When a paralysed wearer is lifted from a chair by an exoskeleton, each shin leans on a curved metal plate with up to 500 N. The wearer may not feel a pressure sore starting. Design the padding between plate and shin.

The plate is 112 mm high and 112 mm wide, 2 mm thick. Its middle is flat for about 35 mm; each side then bends toward the leg at an inner radius of 34 mm and runs on at 50°. On the centre line, 18 mm above and below the middle, two nuts 8 mm across stand 2 mm proud of the face toward the leg.

- No metal edge or nut may reach the leg.
- The padding must keep its place and shape through daily use.
- It is worn over trousers, indoors, and wiped clean.
- 80 a year.

Pressure and edges are what matter here. I use 10 mm foam over the whole plate, cut flat and formed hot to the plate's curve. Formed this way it has no urge to spring flat and peel, and it bonds to the plate from edge to edge. Its inner bends come out at 24 mm radius, which cradles the shin.

The plate backs 94 mm of the width of the pad's face toward the leg, and 112 mm of its height. Spread over that area, 500 N is about 47.5 kPa. The bone's ridge will see more.

The pad is 124 mm high on a 112 mm plate, so 6 mm of foam stands past the top and bottom edges and the leg can't meet bare metal there. If the pad ended flush with the plate's sides, a calf that bulges round them could meet the metal edge, so it runs 6 mm past each side too. The spare end of the cuff's strap folds in close by one side, and a square edge would run 3 mm into it. So both side edges are bevelled 6 mm at 45° toward the leg: the foam is still 10 mm thick over the metal edge, and 4 mm at its own.

Over the nuts are two pockets, 10 mm across and 3 mm deep, cut from the glued side. The nuts stand only 2 mm proud, so the pad lies flat on its glue, and 7 mm of unbroken foam covers them. Holes right through would leave the nuts 8 mm below the pad's surface. But the foam gives under load, and the nuts lie on the centre line, where the bone's ridge bears: the holes' rims would press on it, and no foam would cover the nuts.

The model, in CadQuery:

```python
"""Shin pad. z is up from the plate's middle; the plate's centre line is at x = 88, its front face at y = -46, and the leg lies toward +y."""

import math
import cadquery as cq

SHIN_X, SHIN_Y, SHIN_Z, SHIN_T, SHIN_PAD = 88, -46, (-190, -78), 2, 10
SHIN = [(32, -20), (54, SHIN_Y, 36), (122, SHIN_Y, 36), (144, -20)]
PAD_EDGE, NUT_POCKET = 6, 3  # the foam runs so far past the plate all round; the pockets over the nuts are so deep

half = (SHIN_Z[1] - SHIN_Z[0]) / 2 + PAD_EDGE

# The plate's bend and wing on the +x side
corner_x, _, bend_r = SHIN[2]
tip_x, tip_y = SHIN[3]
angle = math.atan2(tip_y - SHIN_Y, tip_x - corner_x)
bend_x = corner_x - bend_r * math.tan(angle / 2)
bend_y = SHIN_Y + bend_r


def on_bend(off, turn):
    """The point on the bend so far behind the plate's front face, after so much of the turn."""
    r = bend_r - off
    return bend_x + r * math.sin(turn), bend_y - r * math.cos(turn)


def wing_end(off):
    """The pad's end, so far behind the plate's front face."""
    return (
        tip_x + PAD_EDGE * math.cos(angle) - off * math.sin(angle),
        tip_y + PAD_EDGE * math.sin(angle) + off * math.cos(angle),
    )


glued, free = SHIN_T, SHIN_T + SHIN_PAD

pad = (
    cq.Workplane("XY")
    .moveTo(SHIN_X, SHIN_Y + glued)
    .lineTo(*on_bend(glued, 0))
    .threePointArc(on_bend(glued, angle / 2), on_bend(glued, angle))
    .lineTo(*wing_end(glued))
    .lineTo(*wing_end(free))
    .lineTo(*on_bend(free, angle))
    .threePointArc(on_bend(free, angle / 2), on_bend(free, 0))
    .lineTo(SHIN_X, SHIN_Y + free)
    .close()
    .extrude(half, both=True)
    .edges("|Z").edges(">Y").chamfer(PAD_EDGE)  # the side edges toward the leg, clear of the strap's spare end
    .mirror("YZ", (SHIN_X, 0, 0), union=True)
)

pockets = (
    cq.Workplane("XZ", origin=(SHIN_X, SHIN_Y, 0))
    .pushPoints([(0, -18), (0, 18)])
    .circle(10 / 2)
    .extrude(-(SHIN_T + NUT_POCKET))  # from the glued side
)

result = pad.cut(pockets)
```
